On a pipetting robot an arm reaches forward from an upright saddle plate, and a belt moves both sideways. This bracket joins arm, saddle and belt clamp. 100 a year.

Datum, seen from the front: the arm's lower left edge at the saddle's front face; x right, y forward (toward the viewer), z up, in mm.

- Arm: 36 wide, 120 high, lower flange 8 thick, M4 threads at x 30, y 31 and 76.
- Saddle: M4 thread at x 12, z -9.
- Belt clamp: upper face at z -20.1; M3 screws at x 3 and 21, y 5 reach 6 above it.
- Right of x 37 a slide passes at z 1; from x 56 the head passes.

The belt pulls sideways with up to 44 N (0.42 N·m on a 9.55 mm pulley radius). Pressing tips on lifts the arm with 120 N at y 225. The arm has its own screws to the saddle; the bracket shares their load.

An L in plan reaches all three neighbours. One leg, 18 mm wide and 88 mm long, lies under the arm's right edge; the other, 10 mm thick, lies against the saddle, with the belt clamp hanging below it. The height of 20.1 mm fills the space between arm and clamp.

Two bolts 45 mm apart in the long leg keep the belt's 44 N from turning the bracket about its single saddle screw. Their heads are sunk 7.5 mm, so an M4 x 20 enters the arm's 8 mm flange by 7.4 mm and does not come out inside.

Lifting the arm gives 120 x 225 = 27 N·m. If the saddle screw alone held that, 129 mm below the arm's top, it would pull with 209 N. Even with a sharp inner corner, 12 mm away, this makes 209 x 12 / 335 mm³ = 7.5 MPa. Aluminium 6061-T6, milled from a block and anodised, carries that easily. A 6 mm radius eases the corner and suits the cutter.

CAD program (FreeCAD, mm):

```python
"""Knee, in the robot's coordinates: the brief's datum lies at (-196, 276, 250); seen from the front, x runs right and z up, but forward is -y."""

import FreeCAD as App
import Part
from FreeCAD import Vector
import math

PITCH = {2.5: 0.45, 3: 0.5, 4: 0.7, 5: 0.8, 6: 1, 8: 1.25, 10: 1.5}  # ISO metric coarse threads
CLEAR = {2.5: 2.9, 3: 3.4, 4: 4.5, 5: 5.5, 6: 6.6}  # ISO 273 clearance holes


def grid(firsts, seconds):
    return [(a, b) for a in firsts for b in seconds]


SHEET = 2
BELT_Z = 218
PULLEY_R = 9.3
BELT_T = 0.7
SADDLE_Y = (276, 284)
RIB_Z = BELT_Z + PULLEY_R
JAW_Z = RIB_Z + BELT_T - 0.1
KNEE_Z = JAW_Z + SHEET
KNEE_SCREW, KNEE_BOLTS, CLAMP_SCREWS = (-184, 241), grid([-166], (200, 245)), grid((-193, -175), [271])
ARM_Z = (250, 370)
THROUGH = 30  # longer than the knee is high


def drill(places, d, depth=THROUGH):
    """Holes that go up from the underside."""
    return [Part.makeCylinder(d / 2, depth, Vector(x, y, KNEE_Z)) for x, y in places]


def tap(places, d, depth):
    """A blind thread, with its core hole two pitches deeper."""
    return drill(places, d, depth) + drill(places, d - PITCH[d], depth + 2 * PITCH[d])


def counterbore(places, d, across, depth):
    return drill(places, CLEAR[d]) + drill(places, across, depth)


back = SADDLE_Y[0]
r = 6  # fillet in the inner corner
mid = r * math.sqrt(0.5)

start = Vector(-172 - r, back - 10, KNEE_Z)
middle = Vector(-172 - r + mid, back - 10 - r + mid, KNEE_Z)
end = Vector(-172, back - 10 - r, KNEE_Z)
outline = Part.makePolygon([
    end,
    Vector(-172, 188, KNEE_Z),
    Vector(-154, 188, KNEE_Z),
    Vector(-154, back, KNEE_Z),
    Vector(-200, back, KNEE_Z),
    Vector(-200, back - 10, KNEE_Z),
    start,
])
plan = Part.Wire(outline.Edges + [Part.Arc(start, middle, end).toShape()])
knee = Part.Face(plan).extrude(Vector(0, 0, ARM_Z[0] - KNEE_Z))

holes = counterbore(KNEE_BOLTS, 4, 8, 7.5)
x, z = KNEE_SCREW
holes.append(Part.makeCylinder(CLEAR[4] / 2, 12, Vector(x, back + 1, z), Vector(0, -1, 0)))
holes += tap(CLAMP_SCREWS, 3, 8)

result = knee.cut(holes[0].multiFuse(holes[1:])).removeSplitter()
Part.show(result)
```
